This is the swinging half of the hinge that ties a sewer crawler to its cable; it takes 1,000 N and lets the cable rise by 90°. From the hinge axis and the vehicle's centre plane, fixed cheeks stand 18.3 mm left and 6.3 mm right, the right one ending 18 mm behind the axis and rising to 22 mm above it at 18 mm ahead, and a ledge lies 18 mm below. The hollow pin is 16 mm thick at the left and 18 mm at the right, and releases wires 6 mm left of centre; it runs in bushes of 22 and 24 mm outside diameter, 5 mm long, each with a 2 mm O-ring behind. At the rear a cable socket needs a flat face for its 34 mm square flange, a 20 mm recess with a step round its mouth for a 20 x 1.5 mm O-ring, and M3 threads at ±13 mm; 150 are needed a year.

Milled from 6061-T6 and anodised, the block is 36 mm square in section and rounded about the hinge, so it can swing over the ledge. Level, its flat underside rests there.

The first 22 mm behind the hinge are cut back on the right to a tongue 24 mm wide, which fits between the cheeks. When the tail stands upright, the step left by that cut lands on the right cheek and stops it at 90°.

Each side has a bush seat 4.8 mm deep with the O-ring's groove behind it. Further in, the block clears the pin by 0.25 mm, so only the bushes bear. The socket's face is 47 mm from the hinge. Behind it a 20 mm recess, 18 mm deep, gives the wires room to bend into a 6 mm hole that leads to the pin.

CAD program (CadQuery, mm):

```python
"""Tail block. The hinge is x; the tether's socket seats on its rear face."""

import math
import cadquery as cq

THREADS = {2: (0.4, 2.4, 4.4), 2.5: (0.45, 2.9, 5), 3: (0.5, 3.4, 6), 4: (0.7, 4.5, 8), 5: (0.8, 5.5, 10), 6: (1, 6.6, 11), 8: (1.25, 9, 15)}
GROOVES = {1.5: (2, 1.15), 2: (2.6, 1.5)}  # O-ring cord: groove width and depth
TAIL_W = 36
TONGUE_RIGHT = 6
TAIL_STEP = 22
TAIL_L = 47
TAIL_WIRE = (-6, 6)
SOCKET_ROOM = (20, 18)
TAIL_PIN_D = (16, 18, 20)
TAIL_BUSH_L = 5
TAIL_BUSH_WALL = 3
TAIL_BUSH_PROUD = 0.2
HINGE_GROOVE, HINGE_RELIEF = (2.6, 1.6), 0.25  # behind each bush a greased 2 mm O-ring runs on the pin; the block stays clear of the pin by the relief
SOCKET_SCREW = 13


def tap_drill(m):
    return round(m - THREADS[m][0], 2)


def tapped(origin, m, depth):
    """The cutter for a tapped hole going in along +y, with a drill's point."""
    thread, drill = m / 2, tap_drill(m) / 2
    end = depth + 2 * THREADS[m][0]
    return (
        cq.Workplane("XY", origin=origin)
        .polyline([(0, 0), (thread, 0), (thread, depth), (drill, depth), (drill, end), (0, end + drill * math.tan(math.radians(20)))])
        .close()
        .revolve(360, (0, 0, 0), (0, 1, 0))
    )


def hinge_bore(x, inward, steps, lead):
    """The cutter for a stepped bore about x, (diameter, depth) from the mouth inward, with a chamfered mouth."""
    points, top = [(x, 0), (x, steps[0][0] / 2 + lead)], lead
    for d, depth in steps:
        points += [(x + inward * top, d / 2), (x + inward * depth, d / 2)]
        top = depth
    points.append((x + inward * top, 0))
    return cq.Workplane("XY").polyline(points).close().revolve(360, (0, 0, 0), (1, 0, 0))


def ring_seat(bore, cord=1.5):
    """The step in which an O-ring of that bore is squeezed by a flat face."""
    return bore + 2 * GROOVES[cord][0] + 0.2, GROOVES[cord][1]


SOCKET_SCREWS = [(x, z) for x in (-SOCKET_SCREW, SOCKET_SCREW) for z in (-SOCKET_SCREW, SOCKET_SCREW)]
TAIL_BUSH_SEAT = TAIL_BUSH_L - TAIL_BUSH_PROUD
HINGE_SIDES = {"Left": (TAIL_PIN_D[0], -TAIL_W / 2, 1), "Right": (TAIL_PIN_D[1], TONGUE_RIGHT, -1)}  # the pin there, the block's face, and its way in

r, rear = TAIL_W / 2, cq.Workplane("XZ", origin=(0, -TAIL_L, 0))
block = (
    cq.Workplane("YZ", origin=(-r, 0, 0))
    .moveTo(0, r)
    .lineTo(-TAIL_L, r)
    .lineTo(-TAIL_L, -r)
    .lineTo(0, -r)
    .threePointArc((r, 0), (0, r))
    .close()
    .extrude(TAIL_W)
)
block = block.cut(
    cq.Workplane("XY")
    .box(r, 2 * TAIL_W, TAIL_W, centered=(False, False, True))
    .translate((TONGUE_RIGHT, -TAIL_STEP, 0))
)
block = block.edges("|X").edges("<Y").chamfer(1)

for d, x, inward in HINGE_SIDES.values():
    steps = [
        (d + 2 * TAIL_BUSH_WALL, TAIL_BUSH_SEAT),
        (d + 2 * HINGE_GROOVE[1], TAIL_BUSH_SEAT + HINGE_GROOVE[0]),
        (d + 2 * HINGE_RELIEF, abs(x - TAIL_WIRE[0])),
    ]
    block = block.cut(hinge_bore(x, inward, steps, 0.3))

block = (
    block.copyWorkplane(rear)
    .pushPoints([(0, 0)])
    .cboreHole(SOCKET_ROOM[0], *ring_seat(SOCKET_ROOM[0]), SOCKET_ROOM[1])
)
block = (
    block.copyWorkplane(rear.workplane(offset=3 - SOCKET_ROOM[1]))
    .pushPoints([(TAIL_WIRE[0], 0)])
    .hole(TAIL_WIRE[1], TAIL_L - SOCKET_ROOM[1] + 3)
)
for x, z in SOCKET_SCREWS:
    block = block.cut(tapped((x, -TAIL_L, z), 3, 8))

result = block
```
